The rear roof of a small aircraft cabin needs a cover for its left half, following a given double-curved body surface; 20 are needed a year. Measured from the nose (x), the centre plane (y) and the ground (z), its side-view seams start at x 1576, z 976: one rises forward to x 1262, z 1408 against the door glass and ends there at a fixed roof panel, the other rises aft at 18 degrees against the rear cowl, and the right half meets it at y = 0, all with gaps of 3 mm. The frame offers one M5 thread near (1737, -326, 1257) and two bonding places near (1564, -384, 1170) and (1564, -190, 1428), each 5 mm below the cover's inner face, and the cover sees only air load, sun and rain.

The cover carries nothing but air load, so it can be a plain skin. I make it from ASA, which stands sunlight, thermoformed and then trimmed on the router. Twenty a year do not pay for an injection mould of this size, and one form with a trimming jig is enough.

The wall is 3 mm. The edge stays 1.5 mm back from each seam line, so that two neighbours leave the gap of 3, and the two corners away from the centre seam are rounded at 7 mm, which suits a router cutter and starts no cracks. The two on the centre seam stay square. The body surface leans in from the centre plane, so the half leaves its form without an undercut.

There is a single hole, 6 mm for the M5 screw. The clearance lets the sheet move a little as it warms. The other two places are bonded on foam pads and need no feature in the panel.

The model, in CadQuery:

```python
"""Left crown."""

import math
import cadquery as cq

PROFILE = [(0, 840), (33, 966), (127, 1056), (314, 1158), (615, 1270), (923, 1356), (1240, 1420), (1522, 1460),
           (1714, 1464), (1830, 1406), (1937, 1239), (2068, 940), (2169, 638), (2200, 446), (2160, 326), (2025, 269),
           (1745, 244), (1288, 235), (845, 249), (476, 278), (245, 316), (122, 388), (39, 581)]
HALF_WIDTH = 405
WIDEST = cq.Vector(1340, 0, 790)
FULLNESS, ROOF_EASE = 5.5, 1.2  # the flank is flat, the roof rounder than the belly
DRAFT = 0.025  # each half leans in from the centre seam
LEVELS = (-0.16, -0.08, 0, 0.1, 0.2, 0.3, 0.4, 0.5, 0.6, 0.69, 0.77, 0.84, 0.89, 0.93, 0.96, 0.98, 0.991, 0.9965, 0.999)
STATIONS = 100
WALL = 3
GAP, CORNER = 3, 7  # between panels, and at their corners; sealant fills the seams of fixed panels
TIP_X, TIP_Z = 1576, 976  # rear tip of the glazing
BELT_ANGLE, CROWN_ANGLE = 18, 126
ROOF_END_X = 1262  # the end of the roof between the doors
OUT_REAR, OUT_HIGH = 2300, 1560  # beyond the skin
FIXING = (1737, -326, 1257)
AFT, ACROSS, UP = cq.Vector(1, 0, 0), cq.Vector(0, 1, 0), cq.Vector(0, 0, 1)


def tan(angle):
    return math.tan(math.radians(angle))


OUTLINE = cq.Edge.makeSpline([cq.Vector(x, 0, z) for x, z in PROFILE], periodic=True)
RAYS = sorted((math.atan2(ray.z, ray.x), ray.Length) for ray in (OUTLINE.positionAt(k / 1000) - WIDEST for k in range(1000)))


def drawn_in(level, rise):
    """The share of the side profile that is left at this share of the half width, in a direction that rises so steeply."""
    return (1 - level**2) ** (1 / (FULLNESS - ROOF_EASE * rise)) * (1 - DRAFT * level)


def skin(depth=0):
    """The left half of the body and a little of the right, depth below its outer face."""

    def spot(around, level):
        ray = OUTLINE.positionAt(around % 1) - WIDEST
        return WIDEST + ray * drawn_in(level, ray.normalized().z) - cq.Vector(0, level * HALF_WIDTH, 0)

    def sunk(around, level):
        p = spot(around, level)
        if depth:
            normal = (spot(around + 1e-3, level) - spot(around - 1e-3, level)).cross(spot(around, level + 1e-5) - p)
            p = p + normal.normalized() * math.copysign(depth, normal.dot(WIDEST - p))
        if level in (LEVELS[0], LEVELS[-1]):
            return cq.Vector(p.x, depth * (level > 0) - level * HALF_WIDTH, p.z)
        return p

    rows = [[sunk(0.75 + k / STATIONS, level) for k in range(STATIONS)] for level in LEVELS]
    parameters = [float(k) for k in range(STATIONS + 1)]
    return cq.Solid.makeLoft(
        [cq.Wire.assembleEdges([cq.Edge.makeSpline(row, periodic=True, parameters=parameters)]) for row in rows])


def outside(point):
    """Above 0 outside the skin, below 0 inside."""
    x, y, z = (point - WIDEST).toTuple()
    angle, level = math.atan2(z, x), min(abs(y) / HALF_WIDTH, LEVELS[-1])
    k = sum(a < angle for a, _ in RAYS)
    (a0, r0), (a1, r1) = RAYS[k - 1], RAYS[k % len(RAYS)]
    radius = r0 + (r1 - r0) * ((angle - a0) % math.tau) / ((a1 - a0) % math.tau)
    return max(math.hypot(x, z) - radius * drawn_in(level, math.sin(angle)), abs(y) - HALF_WIDTH * LEVELS[-1])


def meets_skin(start, way):
    """Where a line from inside meets the outer face, and the outward direction there."""
    point, step = start, way.normalized() * WIDEST.x
    while step.Length > 1e-4:
        step = step * 0.5
        point = point + step * -math.copysign(1, outside(point))
    slope = [outside(point + axis * 0.01) - outside(point - axis * 0.01) for axis in (AFT, ACROSS, UP)]
    return point, cq.Vector(*slope).normalized()


def belt(x):
    return (x, TIP_Z - (TIP_X - x) * tan(BELT_ANGLE))


def crown_seam(x):
    return (x, TIP_Z + (x - TIP_X) * tan(CROWN_ANGLE))


TIP = (TIP_X, TIP_Z)
CROWN = [TIP, belt(OUT_REAR), (OUT_REAR, OUT_HIGH), (ROOF_END_X, OUT_HIGH), crown_seam(ROOF_END_X)]

screw, normal = meets_skin(WIDEST, cq.Vector(*FIXING) - WIDEST)
hole = cq.Solid.makeCylinder(6 / 2, WALL + 6, screw + normal * 3, normal * -1)

# The panel in side view, half a gap inside its seams, with round corners
result = (
    cq.Workplane("XZ", origin=(0, -GAP / 2, 0))
    .polyline(CROWN)
    .close()
    .offset2D(-(GAP / 2 + CORNER))
    .offset2D(CORNER)
    .extrude(HALF_WIDTH + 50)
    .intersect(cq.Workplane(obj=skin()))
    .cut(cq.Workplane(obj=skin(WALL)))
    .cut(cq.Workplane(obj=hole))
)
```
